Power leads on a competition robot must be held flat against its floor, a side rail and a gusset, so that balls and moving cords can't catch them. At each place lie either two 7 mm battery cables side by side, or four 4 mm leads with four 1.6 mm wires on top. Five places have an M4 stud standing 9 mm out of the floor, the other two an M4 thread in a 6 mm plate; each is 16.5 mm to one side of the leads' centre line. The leads carry 12 V at up to 120 A and tug only lightly when the robot is knocked, and seven clamps are needed a year.

The clamp has to hold two different bundles, so I size one arch for both. An opening 17 mm wide takes two 7 mm cables (14 mm) or four 4 mm leads (16 mm). At 7 mm high it just touches the large cables, and it leaves room for the thin wires above the smaller leads (4 + 1.6 = 5.6 mm).

It is printed in PA12 powder: the plastic insulates, and seven pieces don't pay for a mould. Walls and roof are 3 mm thick, and the clamp is 10 mm long.

One ear is enough for so light a pull. It is 3 mm thick with a 4.5 mm hole, so a 5 mm high locknut still fits on the 9 mm of stud. The hole's centre is 5 mm from the arch's wall, so an M4 nut, 8.1 mm over its corners, turns freely.

The model, in CadQuery:

```python
"""Cable clamp. The leads run along y, under its arch."""

import cadquery as cq

CLEAR = {3: 3.4, 4: 4.5, 5: 5.5, 6: 6.6}
EAR = 3  # thickness of the ear, and of the arch's walls and roof
CLAMP, CLAMP_BOLT = (17, 7, 10), (16.5, 0)  # the opening and length of a saddle over the leads

width, height, length = CLAMP
arch = cq.Workplane("XY").box(
    width + 2 * EAR, length, height + EAR, centered=(True, True, False)
)
ear = cq.Workplane("XY").box(CLAMP_BOLT[0] + 5, length, EAR, centered=(False, True, False))
opening = cq.Workplane("XY").box(width, 2 * length, height, centered=(True, True, False))

clamp = (
    arch.union(ear)
    .cut(opening)
    .copyWorkplane(cq.Workplane("XY", origin=(0, 0, EAR)))
    .pushPoints([CLAMP_BOLT])
    .hole(CLEAR[4])
)

result = clamp
```
